A robot vacuum's wheel gearbox needs a lid that steadies its shafts and keeps dust out; 200,000 a year. With heights from the joint face and (x, y) from the arm's pivot, 2.5 mm gear pins at (36.5, −3.2) and (49.1, 6.6) end at +3.9 and one at (64.9, −1.1) ends at −0.5, their gears want thrust faces at +1.9, +1.3 and −3.0, and the axle's 8 x 4 mm bush sits at (82, 0) from −1.6 to +2.4. The case has a 1.1 mm tongue, a 2.6 mm hole at (62, 17.1), a matching slot at (29, 17.1), bosses for 2.2 mm screws at (48.4, −12), (87.6, −16.8), (72, 15.8) and (21, 16.5), and a spring peg with a 2.4 mm tip at (17, 26.3) whose loop must not escape; a jam pushes the lid end of a shaft sideways with about 70 N, and the housing leaves 4.5 mm above the joint at the pivot end, 6.5 mm over the gears.

The shafts' places matter most, so two 2.5 mm dowels locate the lid: one in the round hole, one in the slot, which forgives their spacing. The stepped rim only keeps dust out. ABS, injection moulded, gives dowels, seats and screw wells in one shot.

The top is 1.6 mm thick and stands 4 mm above the joint. Two pins end just below that surface, so 1 mm pads over the pins leave 0.9 mm of plastic above those two seats. The pin seats are 2.7 mm wide: the case already holds the pins, and a tight seat here would fight it. Bosses round them end at the thrust heights.

The axle's bush is pressed into a 7.93 mm land 2.9 mm long, with a wider mouth to start it straight. Screw heads sit in 6.4 mm wells, below the surface. An ear 2.2 mm thick with a 2.6 mm hole drops over the spring peg and shuts the loop in.

The model, in build123d:

```python
"""Gear cover. x and y run from the arm's pivot; the joint face lies at z = 37.5, and the lid's top faces +z."""

import functools
import math
from build123d import *

WALL = 1.6
DRAFT = 1
FINE_DRAFT = 0.6  # ribs, bosses and clips
LEAD_IN = 0.3
ROOT_R = 0.5  # inside corners of the mouldings
ARM_L = 82
MOTOR_X = 24.5
SPRING_PEG_AT = (17, 26.3)
SPRING_PILOT = (2.4, 2.6)  # the peg's tip, and its hole in an ear of the cover, which shuts the loop in
SPRING_EAR = (3.1, 2.2)  # radius and thickness
STAGES = [(0.5, 12, 36, 0.3, 15), (0.5, 15, 49, 0.2, 0), (0.8, 14, 30, 0.2, 0), (0.9, 10, 28, 0.35, 0)]
GEAR_ANGLES = (-15, 38)  # from the motor to gear 1, and from gear 1 to gear 2
GEAR_Z = [((35, 39), (26, 30)), ((30.9, 36), (36, 39)), ((23.3, 31.3), (31.3, 35.1))]
GEAR_WEB = 1.8
THRUST_RING = (4.6, 0.2)  # diameter and height, on the pinion's end and on the web of a compound gear
END_PLAY = 0.4
GEAR_PIN_D = 2.5
GEAR_PIN_L = 17.8  # a needle roller to DIN 5402-3, whose length is h13
PIN_ROOM = GEAR_PIN_L + 0.2  # between the floors of its two seats
GEAR_PIN_Z = (23.6, 23.6, 19.2)
GEAR_PIN_SEAT = 2.7  # in the cover, with room for where the arm holds the pin
PIN_BOSS_D = 5.4
SPLIT_Z = 37.5
COVER_Z = 41.5
CASE_WALL = 2
CASE_END_R = 18.3
CASE_FRONT = (29, 0, 15.2)
CASE_TOP_R = 15.4  # round gear 2
LOBE_BLEND = 2  # where the rear screw's lobe leaves the case
TONGUE_H = 1.1
DOWELS = [(62, 17.1), (29, 17.1)]  # pegs of the cover, in a hole and a slot of the arm
DOWEL = (2.5, 3)  # diameter and length
DOWEL_BOSS_D = 5
COVER_SCREWS = [(48.4, -12), (87.6, -16.8), (72, 15.8), (21, 16.5)]
WELL_R = 4.3
WELL_BORE = 6.4
COVER_HOLE = 2.5
COVER_EDGE_R = 0.6
COVER_PAD = (7.6, 1)
END_BUSH = (8, 4)
END_BOSS_D = 10.8
SEAT_LAND = 2.9  # of its seat in the cover, without draft


def seat(diameter):
    """The hole in ABS that holds a steel or bronze part of this diameter by a press fit."""
    return round(0.991 * diameter, 2)


def polar(radius, degrees, about=(0, 0)):
    return about[0] + radius * math.cos(math.radians(degrees)), about[1] + radius * math.sin(math.radians(degrees))


def bearing(a, b):
    return math.degrees(math.atan2(b[1] - a[1], b[0] - a[0]))


def pitch_radius(module, teeth, helix=0):
    return module * teeth / 2 / math.cos(math.radians(helix))


CENTRES = [pitch_radius(m, pinion + wheel, helix) for m, pinion, wheel, _, helix in STAGES]
MOTOR_AT = (MOTOR_X, 0)
WHEEL_AT = (ARM_L, 0)
GEAR_AT = [polar(CENTRES[0], GEAR_ANGLES[0], MOTOR_AT)]
GEAR_AT.append(polar(CENTRES[1], GEAR_ANGLES[1], GEAR_AT[0]))
LAST_SPAN = math.dist(GEAR_AT[1], WHEEL_AT)
LAST_BEND = math.degrees(math.acos((CENTRES[2] ** 2 + LAST_SPAN ** 2 - CENTRES[3] ** 2) / (2 * CENTRES[2] * LAST_SPAN)))
GEAR_AT.append(polar(CENTRES[2], bearing(GEAR_AT[1], WHEEL_AT) - LAST_BEND, GEAR_AT[1]))
GEAR_WEB_Z = [((z0 + z1 - GEAR_WEB) / 2, (z0 + z1 + GEAR_WEB) / 2) for _, (z0, z1) in GEAR_Z]
GEAR_SPAN = [(min(*pinion, *web) - THRUST_RING[1], max(*pinion, *web) + THRUST_RING[1]) for (pinion, _), web in zip(GEAR_Z, GEAR_WEB_Z)]
TONGUE_Z = SPLIT_Z + TONGUE_H
CEILING_Z = COVER_Z - WALL


def drafted(outline, z0, z1, angle=FINE_DRAFT):
    """A prism of the outline at z0 that narrows toward z1 (it widens, if the angle is negative)."""
    pull = Plane((0, 0, z0), z_dir=(0, 0, math.copysign(1, z1 - z0)))
    prisms = []
    for face in outline.faces():
        with BuildPart() as prism:
            extrude(Pos(0, 0, z0) * face, abs(z1 - z0), dir=pull.z_dir)
            draft([f for f in prism.faces() if abs(f.normal_at().Z) < 1e-6], pull, angle)
        prisms.append(prism.solid())
    return Part(prisms)


def outline(points, radii=None):
    """A polygon; radii rounds the corners with those numbers."""
    with BuildSketch() as sketch:
        with BuildLine():
            Polyline(*points, close=True)
        make_face()
        for corner, radius in (radii or {}).items():
            fillet(sketch.vertices().sort_by_distance((*points[corner], 0))[0], radius)
    return sketch.sketch


def discs(diameter, *centres):
    with BuildSketch() as sketch:
        with Locations(*centres):
            Circle(diameter / 2)
    return sketch.sketch


def belt(*circles):
    """What a belt round these circles (x, y, radius), taken anticlockwise, encloses."""
    pairs = list(zip(circles, circles[1:] + circles[:1]))
    normals = [bearing(a, b) - math.degrees(math.acos((a[2] - b[2]) / math.dist(a[:2], b[:2]))) for a, b in pairs]
    with BuildSketch() as sketch:
        with BuildLine():
            for (a, b), leave, arrive in zip(pairs, normals, normals[-1:] + normals[:-1]):
                CenterArc(a[:2], a[2], arrive, (leave - arrive) % 360)
                Line(polar(a[2], leave, a), polar(b[2], leave, b))
        make_face()
    return sketch.sketch


def turned(points, at=(0, 0), radii=None):
    """A section (radius, z), revolved about an upright axis."""
    with BuildPart() as body:
        with BuildSketch(Plane.XZ):
            add(outline(points, radii))
        revolve(axis=Axis.Z)
    return Pos(*at) * body.solid()


def hollow(outline, mouth, floor):
    """A drafted pocket, rounded where its walls meet its floor."""
    with BuildPart() as pocket:
        add(drafted(outline, mouth, floor))
        fillet(pocket.edges().group_by(Axis.Z)[-(floor > mouth)], ROOT_R)
    return pocket.part


def bore(diameter, mouth, end, at=(0, 0), both=False):
    """A hole from its mouth to its end, with a lead-in at the mouth, or at both ends."""
    r, way = diameter / 2, math.copysign(LEAD_IN, end - mouth)
    far = [(r, end - way), (r + LEAD_IN, end)] if both else [(r, end)]
    return turned([(0, mouth), (r + LEAD_IN, mouth), (r, mouth + way), *far, (0, end)], at)


@functools.cache
def case_outline(less):
    """The outline of the gear case, less so much all round."""
    smaller = lambda x, y, r: (x, y, r - less)
    end, front = smaller(*WHEEL_AT, CASE_END_R), smaller(*CASE_FRONT)
    wells = [smaller(*at, WELL_R) for at in COVER_SCREWS]
    with BuildSketch() as sketch:
        add(belt(end, front))
        add(belt(wells[2], smaller(*GEAR_AT[1], CASE_TOP_R), wells[3], smaller(*CASE_FRONT[:2], CASE_FRONT[2] - 0.1)))
        add(discs(2 * wells[1][2], wells[1][:2]))
        if less <= 0:
            fillet([v for v in sketch.vertices() if math.isclose(math.dist((v.X, v.Y), COVER_SCREWS[1]), wells[1][2], abs_tol=1e-4)
                    and v.X < COVER_SCREWS[1][0] + wells[1][2] - 1e-4], LOBE_BLEND + less)
    return sketch.sketch


@functools.cache
def make_gear_cover():
    with BuildPart() as cover:
        add(drafted(case_outline(0), SPLIT_Z, COVER_Z, DRAFT))
        fillet(cover.edges().group_by(Axis.Z)[-1], COVER_EDGE_R)
        r, top = COVER_PAD[0] / 2, COVER_Z + COVER_PAD[1]
        add([turned([(0, COVER_Z), (r, COVER_Z), (r - 0.2, top), (0, top)], at, radii={2: COVER_EDGE_R}) for at in GEAR_AT])
        # ear over the spring's peg
        ear = belt((*SPRING_PEG_AT, SPRING_EAR[0]), (SPRING_PEG_AT[0] + 0.4, COVER_SCREWS[3][1] + 2, SPRING_EAR[0] - 0.2))
        add(drafted(ear, SPLIT_Z, SPLIT_Z + SPRING_EAR[1], DRAFT))
        add(bore(SPRING_PILOT[1], SPLIT_Z, SPLIT_Z + SPRING_EAR[1], SPRING_PEG_AT), mode=Mode.SUBTRACT)
        # hollow, with the rebate for the arm's tongue
        wells = discs(2 * WELL_R - 0.2, *COVER_SCREWS)
        add(hollow(case_outline(CASE_WALL) - wells, SPLIT_Z, CEILING_Z), mode=Mode.SUBTRACT)
        add(drafted(case_outline(CASE_WALL / 2) - wells, SPLIT_Z, TONGUE_Z + 0.2), mode=Mode.SUBTRACT)
        # dowels
        r, root = DOWEL[0] / 2, TONGUE_Z + 0.3
        add(drafted(discs(DOWEL_BOSS_D - 0.4, *DOWELS), CEILING_Z, root))
        add([turned([(0, root), (r, root), (r, root - DOWEL[1] + LEAD_IN), (r - LEAD_IN, root - DOWEL[1]), (0, root - DOWEL[1])], at) for at in DOWELS])
        # sunk screw seats
        add(drafted(discs(WELL_BORE, *COVER_SCREWS), COVER_Z, SPLIT_Z + WALL, 2), mode=Mode.SUBTRACT)
        with Locations(*[(*at, COVER_Z) for at in COVER_SCREWS]):
            Hole(COVER_HOLE / 2, COVER_Z - SPLIT_Z)
        # seats of the gear pins and of the axle's end bush
        for at, span, z in zip(GEAR_AT, GEAR_SPAN, GEAR_PIN_Z):
            tip = span[1] + END_PLAY / 2
            add(drafted(discs(PIN_BOSS_D, at), CEILING_Z, tip))
            pin_end = z + PIN_ROOM
            add(bore(GEAR_PIN_SEAT, tip, pin_end, at), mode=Mode.SUBTRACT)
            if pin_end < CEILING_Z:
                add(drafted(discs(GEAR_PIN_D - 0.7, at), pin_end, CEILING_Z + 1, DRAFT), mode=Mode.SUBTRACT)
        add(drafted(discs(END_BOSS_D, WHEEL_AT), CEILING_Z, CEILING_Z - END_BUSH[1]))
        r, mouth = seat(END_BUSH[0]) / 2, CEILING_Z - END_BUSH[1]
        add(turned([(0, mouth), (r + 0.45, mouth), (r + 0.15, mouth + LEAD_IN), (r + 0.13, CEILING_Z - SEAT_LAND - 0.15), (r, CEILING_Z - SEAT_LAND), (r, CEILING_Z), (0, CEILING_Z)], WHEEL_AT), mode=Mode.SUBTRACT)
    return cover.part


result = make_gear_cover()
```
